Between a robot joint's steel output flange and the link that it turns lies one piece, which also clamps the inner ring of the joint's bearing. The link's face is z = 0, and the joint lies below it.

- Output flange: face at z = −8.2, with a 29.97 mm pilot that rises to z = +3 and centres the link too.
- Bearing's inner ring: bore 90, outside 97.9 mm, front face at z = −8.
- On a 72 mm circle: six M6 link screws from 0°, a 6 mm locating pin at 270° that goes on into the link, and two M3 threads in the flange at 30° and 210°.
- The M3 screws hold the joint together before the link is fitted.
- A rubber seal lip runs on a 95 mm diameter at z = −3.5 to −4.5.
- Torque: 280 Nm when a brake closes.
- 240 a year; greased inside, dry outside.

A plain disc from z = 0 to −8 fills the space. It bears on the inner ring between 90 and 95 mm diameter and stays 0.2 mm off the flange, so the link's screws squeeze the bearing first. Since it is bent between the screws and that ring, it is turned from 7075-T6.

The brake's torque asks 280 / 0.036 = 7.8 kN of friction at the screw circle. Six M6 at about 10 kN each, with a friction of 0.15, give 9 kN, and the pin stands behind them. Its hole is reamed to 6 mm.

The outside, 95 mm, is the seal's track. Bare aluminium would wear under the lip, so it gets 30 µm of hard anodising. Half of that layer stands proud of the metal, and would narrow the 30 mm bore and the pin's hole by 0.03 mm: all the play that the pilot has, and more than the pin's 0.02 mm. Both are therefore plugged in the bath and stay bare.

The M3 heads are sunk 6 mm deep, which leaves 2 mm under them and keeps the link's face free. The 30 mm bore fits over the flange's pilot.

CAD program (FreeCAD, mm):

```python
"""Inner clamp 25."""

import math
import FreeCAD as App
import Part
from FreeCAD import Vector

CLEAR = {2.5: 2.9, 3: 3.4, 4: 4.5, 5: 5.5, 6: 6.6, 8: 9, 10: 11, 12: 13}
COUNTERBORE = {3: 6.5, 4: 8, 5: 10, 6: 11, 8: 15}

# z = 0 is the face that the driven link is screwed to, and the drive lies below it.
clamp = 9
ring = 90  # bore of the crossed-roller bearing
link = (6, 72, 6, 25)  # (thread, circle, count, length)
pilot = 30
dowel = 6
DOWEL_ANGLE = 270


def polar(r, angle):
    return r * math.cos(math.radians(angle)), r * math.sin(math.radians(angle))


def bolt_circle(d, count, start=0):
    return [polar(d / 2, start + 360 * k / count) for k in range(count)]


def half_section(points):
    """The face to revolve about Z, through (diameter, z); a third number chamfers that corner."""
    flat, out = [Vector(p[0] / 2, 0, p[1]) for p in points], []
    for k, (p, v) in enumerate(zip(points, flat)):
        if len(p) > 2:
            out += [v + (w - v).normalize() * p[2] for w in (flat[k - 1], flat[(k + 1) % len(flat)])]
        else:
            out.append(v)
    return Part.Face(Part.makePolygon(out + [out[0]]))


def turn(*points):
    return half_section(points).revolve(Vector(0, 0, 0), Vector(0, 0, 1), 360)


def drill(shape, spots, d, depth):
    """Holes down from z = 0."""
    return shape.cut([Part.makeCylinder(d / 2, depth, Vector(x, y, -depth)) for x, y in spots])


link_spots = bolt_circle(link[1], link[2])
link_dowel = [polar(link[1] / 2, DOWEL_ANGLE)]
keeper_spots = bolt_circle(link[1], 2, 180 / link[2])


def make_inner_clamp():
    """Lies between link and inner ring, which it presses on the output flange's shoulder, and is the lip seal's track."""
    p = turn((pilot, 0, 0.3), (ring + 5, 0, 0.5), (ring + 5, 1 - clamp, 0.3), (pilot, 1 - clamp, 0.5))
    p = drill(p, link_spots, CLEAR[link[0]], clamp)
    p = drill(p, link_dowel, dowel, clamp)
    p = drill(p, keeper_spots, CLEAR[3], clamp)
    p = drill(p, keeper_spots, COUNTERBORE[3], clamp - 3)
    return p


result = make_inner_clamp()
Part.show(result)
```
